At each side of a restaurant robot there is a gap between its two base shells where cables climb into the upright, and spills running down the upright's lining must not get in: this part roofs the gap, 3,000 a year. With heights from the shells' flat tops, y along the robot from the gap's middle and x outward from the robot's centre, the shells end at y ±38, each with a kerb 2.5 mm wide and 4 mm high along its edge as far out as x 194, and their tops are flat out to x 219; a deck wall 3 mm thick, outer face at x 199, and the foot of the lining, at about x 207 to 210, come down on top, and their lower edges will be cut to suit. The upright's face at x 224 is the outer limit, the moulded parts around vary by some tenths of a millimetre, and the piece has to come out for cleaning without tools once the deck is off.

The roof has to seal against four moulded parts that never fit exactly, so it is soft: black silicone, pressed in a mould. Deck wall and lining squeeze it down, the wall by 0.7 mm, which takes up the tolerances and holds it without screws.

In section it is a shallow saddle 90 mm long. The ridge is 2 mm higher than the ends, so liquid runs both ways and drops onto the shells outside the kerbs. The ends reach down over the kerbs and hug them with 0.3 mm of squeeze, but only over the inner 8 mm of the gutter's 36.5 mm width. Further out they stand on the shells' flat tops, where the pressure of wall and lining has to seal them, and the last 3.5 mm overhang the shells' rounded shoulders.

Two dams rise 12 mm above the shells' tops, one inside the deck wall and one behind the lining, and stop liquid that would creep sideways. The lining presses only the roof's ends: between y ±39 its edge is cut 12.6 mm above the shells' tops, so that the outer dam passes under it when the gutter is drawn inward for cleaning. A lower bead outside the deck wall traps that wall against the inner dam, so the gutter can't slide out of place.

The part in CadQuery (millimetres):

```python
"""Gutter, drawn in its place on the robot: z counts from the floor, and the shells' flat tops lie at z = 220."""

import cadquery as cq

SEAM = 0.5
DRAFT = 1
BASE_WALL = [(87, 246, 260.5, 109), (177, 244, 257, 107)]
BASE_SHOULDER = [BASE_WALL[-1], (193, 238, 247, 101), (208, 229, 230, 90), (220, 219, 215, 80)]
BASE_GAP = 38  # from the gap's middle to the end of each shell
KERB_W = 2.5
KERB_H = 4
GUTTER_X = (186, 222.5)
GUTTER_HALF = 45
GUTTER_T = 2.5
GUTTER_RISE = 2
DAM_W, DAM_HALF, DAM_TOP, DAM_X, BEAD_X, BEAD_TOP = 2.8, 39, 232, (194.3, 220.6), 200.6, 229.5  # its dams stand behind deck wall and liner; the bead keys it to that wall
BASE_TOP = BASE_SHOULDER[-1][0]
GUTTER_EAVES = BASE_TOP + KERB_H + GUTTER_T


def across_foot(*half):
    """A profile square to x across the gap, from its half at positive y as (y, z)."""
    points = [*half, *[(-y, z) for y, z in half[::-1] if y]]
    return cq.Workplane("YZ", origin=(GUTTER_X[0], 0, 0)).polyline(points).close()


def gutter_roof():
    return across_foot((GUTTER_HALF, BASE_TOP), (GUTTER_HALF - SEAM, GUTTER_EAVES), (0, GUTTER_EAVES + GUTTER_RISE))


long, root = GUTTER_X[1] - GUTTER_X[0], GUTTER_EAVES - 0.2
drafted_ends = (
    cq.Workplane("XY", origin=(sum(GUTTER_X) / 2, 0, BASE_TOP))
    .rect(long, 3 * GUTTER_HALF)
    .extrude(DAM_TOP - BASE_TOP, taper=DRAFT)
)
kerb = BASE_GAP + KERB_W - 0.3  # its ends hug the kerbs
hollow = across_foot((kerb, BASE_TOP), (kerb - 0.2, BASE_TOP + KERB_H), (0, BASE_TOP + KERB_H + GUTTER_RISE)).extrude(long)
gutter = gutter_roof().extrude(long).intersect(drafted_ends).cut(hollow)

for x, top in (*((x, DAM_TOP) for x in DAM_X), (BEAD_X, BEAD_TOP)):
    dam = cq.Workplane("XY", origin=(x, 0, root)).rect(DAM_W, 2 * DAM_HALF).extrude(top - root, taper=4)
    gutter = gutter.union(dam)

result = gutter
```
